Spin coater spindle shaft, 150 a year, 7,000 rpm. It drives the wafer chuck and carries its vacuum through a passage of at least 2 mm. Heights are from the upper bearing's underside, up positive.

- Bearings, bore 12: 0 to 8, with a circlip above; −70.5 to −62.5.
- Rotor, bore 14: −52 to −12, on a 3 × 3 × 32 key, with a 4 mm balance ring at each end.
- Encoder hub, bore 8: −92.5 to −81, two opposed M3 set screws at −89.5.
- PTFE vacuum lip, on 8 mm: −97.5. Chamber floor: −110.
- Fixed tube, bore 13: 12 to 32.
- Chuck's hub, bore 10, pressed on: 33 to 45, two opposed M3 set screws at 42.
- Chuck: 8 mm socket, 45 to 57.5, sealed by a 5.5 × 1.5 O-ring.

A broken wafer pulls sideways with 55 N at 62. Solvent vapour may be drawn through.

A lip rubs on this shaft at π × 0.008 × 117 = 2.9 m/s, and solvent may pass through it. So it is 420 stainless, hardened to about 50 HRC, with its seats ground in one holding so that they run true to each other.

It is 161 mm long and steps down both ways from a 16 mm collar. The upper bearing goes on from above, and rotor, lower bearing and encoder from below. Above the bearing a neck of 11.4 mm leaves 0.8 mm a side in the fixed tube. Narrow reliefs let the grinding wheel run out at the shoulders.

The bore is 3 mm, gun drilled. The thinnest section is the O-ring groove, 5.6 mm across, which squeezes the ring 20%. A broken wafer bends it with at most 55 × 14.5 = 800 N mm, or 800/15.8 = 51 MPa, low for hardened steel.

The set screws bear on flats, 9 and 7 mm across, so they can't slip round.

The model, in CadQuery:

```python
"""Shaft. Hollow shaft, stepped down both ways from its collar, with a lead-in on each seat. Origin: its lower end."""

import cadquery as cq

EDGE = 0.5  # chamfer on turned edges
PRESS = 0.02
CABINET_H = 240
FOOT_H = 10
BASE_T = 10
FLOOR_Z = FOOT_H + BASE_T
DECK_Z = FLOOR_Z + CABINET_H
POST_H = 175
PLATE_T = 8
PLATE_Z = FLOOR_Z + POST_H
HOUSING_L = 74
CAP_Z = PLATE_Z + PLATE_T
HOUSING_Z = CAP_Z - HOUSING_L
SPIGOT_L = 6
BOTTOM_CAP_T = 10
STATOR_L = 36
STATOR_SEAT_H = 18
BOND_GAP = 0.02
ROTOR_BORE = 14
ROTOR_L = 40
BALANCE_T = 4
ROTOR_Z = HOUSING_Z + STATOR_SEAT_H - (ROTOR_L - STATOR_L) / 2
FEATHER_W = 3
FEATHER_L = 32
FEATHER_SEAT_R = ROTOR_BORE / 2 - 1.8
FEATHER_Z = ROTOR_Z + ROTOR_L / 2
BEARING_BORE = 12
BEARING_W = 8
JOURNAL_D = BEARING_BORE + 0.005
CIRCLIP_GROOVE_D = 11.5
CIRCLIP_GROOVE_W = 1.1
LOWER_SEAT_H, UPPER_SEAT_H, SPRING_GAP = -4, BEARING_W - SPIGOT_L, 1.5
LOWER_BEARING_Z = HOUSING_Z + LOWER_SEAT_H + SPRING_GAP
UPPER_BEARING_Z = CAP_Z + UPPER_SEAT_H - BEARING_W
BELL_Z = HOUSING_Z - BOTTOM_CAP_T
BELL_DEPTH = 18
BELL_SPIGOT = 2
ENCODER_H = 12
ENCODER_Z = BELL_Z - BELL_SPIGOT
DISC_HUB_SPAN = (1, ENCODER_H + 0.5)
DISC_SCREW_DROP = 9.5
DISC_FLATS = 7
SEAL_BORE = 8
SEAL_W = 5
SEAL_Z = BELL_Z - BELL_DEPTH - SEAL_W
SHAFT_Z, SHAFT_BORE, SHAFT_COLLAR_D = SEAL_Z - 4, 3, 16
HUB_TOP_Z = DECK_Z - 18
HUB_WEB = 12
HUB_BORE = 10
HUB_FLATS = 9
HUB_FLAT_L = 4
HUB_FLAT_R = 0.5
HUB_CROWN_T = 6
NOSE_D, NOSE_L, NOSE_RING_H, NOSE_GROOVE_D, NOSE_GROOVE_W = 8, 11, 3.5, 5.6, 2  # length and groove
SHAFT_L, SHAFT_EDGE, RELIEF_W, RELIEF_DEPTH = HUB_TOP_Z + NOSE_L - SHAFT_Z, 0.3, 1, 0.2
SEAL_LEAD_IN, NOSE_LEAD_IN = 1.5, 1
SHAFT_STEPS = {  # diameter, and the height of its upper end above the shaft's foot
    "seal track": (SEAL_BORE, ENCODER_Z - DISC_HUB_SPAN[0] - SHAFT_Z),
    "encoder stop": (SEAL_BORE + 2, LOWER_BEARING_Z - 1.5 - SHAFT_Z),
    "lower journal": (JOURNAL_D, LOWER_BEARING_Z + BEARING_W - SHAFT_Z),
    "rotor seat": (ROTOR_BORE - 2 * BOND_GAP, ROTOR_Z + ROTOR_L + BALANCE_T - SHAFT_Z),
    "collar": (SHAFT_COLLAR_D, UPPER_BEARING_Z - SHAFT_Z),
    "upper journal": (JOURNAL_D, UPPER_BEARING_Z + BEARING_W + 3 - SHAFT_Z),
    "neck": (JOURNAL_D - 2 * SHAFT_EDGE, HUB_TOP_Z - HUB_WEB - SHAFT_Z),
    "hub seat": (HUB_BORE + PRESS, HUB_TOP_Z - EDGE - SHAFT_Z),
    "nose": (NOSE_D - 0.03, SHAFT_L)}
SHAFT_GROOVES = [  # root diameter, lower edge, width: grinding reliefs, then circlip and O-ring
    *[(SHAFT_STEPS[step][0] - 2 * RELIEF_DEPTH, SHAFT_STEPS[step][1] - RELIEF_W, RELIEF_W) for step in ("seal track", "lower journal", "rotor seat")],
    *[(SHAFT_STEPS[step][0] - 2 * RELIEF_DEPTH, SHAFT_STEPS[under][1], RELIEF_W)
      for step, under in (("upper journal", "collar"), ("hub seat", "neck"), ("nose", "hub seat"))],
    (CIRCLIP_GROOVE_D, UPPER_BEARING_Z + BEARING_W - SHAFT_Z, CIRCLIP_GROOVE_W),
    (NOSE_GROOVE_D, HUB_TOP_Z + NOSE_RING_H - NOSE_GROOVE_W / 2 - SHAFT_Z, NOSE_GROOVE_W)]
HUB_SCREW_Z, DISC_SCREW_Z = HUB_TOP_Z - HUB_CROWN_T / 2, ENCODER_Z - DISC_SCREW_DROP
SHAFT_FLATS = {"hub": (HUB_FLATS, HUB_SCREW_Z), "encoder": (DISC_FLATS, DISC_SCREW_Z)}  # in pairs, for set screws: across, height


def turned(points):
    """A turned piece from its closed half section (radius, height)."""
    return cq.Workplane("XZ").polyline(points).close().revolve(360, (0, 0), (0, 1))


def lead_in(d, z, radial, axial):
    """The ring that bevels the end, at height z, of a round seat on the z axis."""
    return turned([(d / 2 - radial, z), (d / 2, z), (d / 2, z + axial)])


start = 0
section = [(SHAFT_BORE / 2, 0)]
for d, end in SHAFT_STEPS.values():
    section += [(d / 2, start), (d / 2, end)]
    start = end
section.append((SHAFT_BORE / 2, SHAFT_L))
shaft = turned(section)

for step, below in (("lower journal", "encoder stop"), ("rotor seat", "lower journal")):
    shaft = shaft.cut(lead_in(SHAFT_STEPS[step][0], SHAFT_STEPS[below][1], SHAFT_EDGE, SHAFT_EDGE))
for step in ("upper journal", "hub seat"):
    shaft = shaft.cut(lead_in(*SHAFT_STEPS[step], SHAFT_EDGE, -SHAFT_EDGE))
shaft = shaft.cut(lead_in(SEAL_BORE, 0, EDGE, SEAL_LEAD_IN))
shaft = shaft.cut(lead_in(*SHAFT_STEPS["nose"], EDGE, -NOSE_LEAD_IN))

for root, low, width in SHAFT_GROOVES:
    groove = (
        cq.Workplane("XZ")
        .moveTo(root / 2, low)
        .rect(SHAFT_COLLAR_D, width, centered=False)
        .revolve(360, (0, 0), (0, 1))
    )
    shaft = shaft.cut(groove)

for across, z in SHAFT_FLATS.values():
    x = (across + HUB_BORE) / 2
    flats = (
        cq.Workplane("XY", origin=(0, 0, z - SHAFT_Z))
        .pushPoints([(-x, 0), (x, 0)])
        .box(HUB_BORE, 2 * HUB_BORE, HUB_FLAT_L)
        .edges("|Y")
        .fillet(HUB_FLAT_R)
    )
    shaft = shaft.cut(flats)

feather_seat = (
    cq.Workplane("YZ", origin=(FEATHER_SEAT_R, 0, FEATHER_Z - SHAFT_Z))
    .slot2D(FEATHER_L, FEATHER_W, 90)
    .extrude(FEATHER_W)
)
result = shaft.cut(feather_seat)
```
